A slip ring's shaft has to turn with the yoke of a rate table, and this part drives it. The shaft rises through a 28 mm hole in the yoke's flat crown. It is 18 mm across with two flats 14 mm apart, which run from 4 mm below the crown's face to 12 mm above it. Taking the shaft's axis as datum and x across the flats, the crown has M3 threads at x = ±7, y = 20 mm, and screw heads 8.5 mm across at x = ±12.6, y = 30.5. Leads with wide plugs already fitted leave the shaft 9 mm above the face. The shaft may stand 0.2 mm off the axis, and its own bearings must not be loaded by that. Allow 0.1 N m of drag. Yearly need: 60.

Only 0.1 N m has to pass, about 9 N at each of two opposite corners of the flats, or 18 N if only one touches, so a 2 mm sheet of 5052 is ample. It is laser-cut with its two screw slots and needs no bending.

The slot is 14.4 mm wide on flats of 14. That leaves 0.2 mm on each side, and a shaft that stands 0.2 mm off the axis takes up all of it. In plain 3.4 mm holes the M3 screws would have another 0.2 mm of play. They stand 14 mm apart and 20 mm from the shaft, so the plate could also swing, and its slot could sit 0.6 mm off centre. It could then force the shaft up to 0.6 mm sideways in every turn, and load its bearings. With a slot 15 mm wide, 0.3 mm of that would remain. Along the flats there is 2 mm beyond the shaft.

The drag would push the shaft sideways too, whatever the slot's width. Off the axis only one corner would drive it, 5.7 mm from its centre, with 0.1 / 0.0057 = 18 N, and the shaft's bearings would carry that. On both counts a plate screwed down tight would miss the need.

The plate therefore floats across the flats. In place of two round holes it has slots along x, 5.2 mm wide and 7.2 mm long. Each screw, an M3x8, clamps a steel sleeve 5 mm across and 2.2 mm long under a washer, and the plate slides on the sleeves, 1.1 mm either way. The fork then follows the shaft, and both corners drive it with 9 N each. The sleeves take 0.1 / 0.014 = 7 N each. With grease on sleeves and flats, at a friction coefficient of 0.15, less than 5 N is left on the bearings. The lost motion, about 3° either way, does no harm, since the shaft only carries wires.

The slot is open at one end. The plate can thus slide in under the leads, where a closed hole would have to pass over their plugs. The plate is 26 x 34 mm and ends at y = 25, short of the neighbouring screw heads. All corners are rounded by 2 mm.

CAD program (CadQuery, mm):

```python
"""Fork plate."""

import cadquery as cq

SLIP_SHAFT = 18
SLIP_FLATS = 14
FORK, FORK_T, FORK_Y, FORK_SCREWS = (26, 34), 2, 8, [(-7, 20), (7, 20)]
FORK_SLOT = (7.2, 5.2)  # slides on 5 mm sleeves, 1.1 mm either way across the flats


fork = (
    cq.Workplane("XY")
    .moveTo(0, FORK_Y)
    .rect(*FORK)
    .extrude(FORK_T)
    .moveTo(0, -2)
    .rect(SLIP_FLATS + 0.4, SLIP_SHAFT + 8)
    .cutBlind(FORK_T)
    .edges("|Z")
    .fillet(2)
    .pushPoints(FORK_SCREWS)
    .slot2D(*FORK_SLOT)
    .cutBlind(FORK_T)
)

result = fork
```
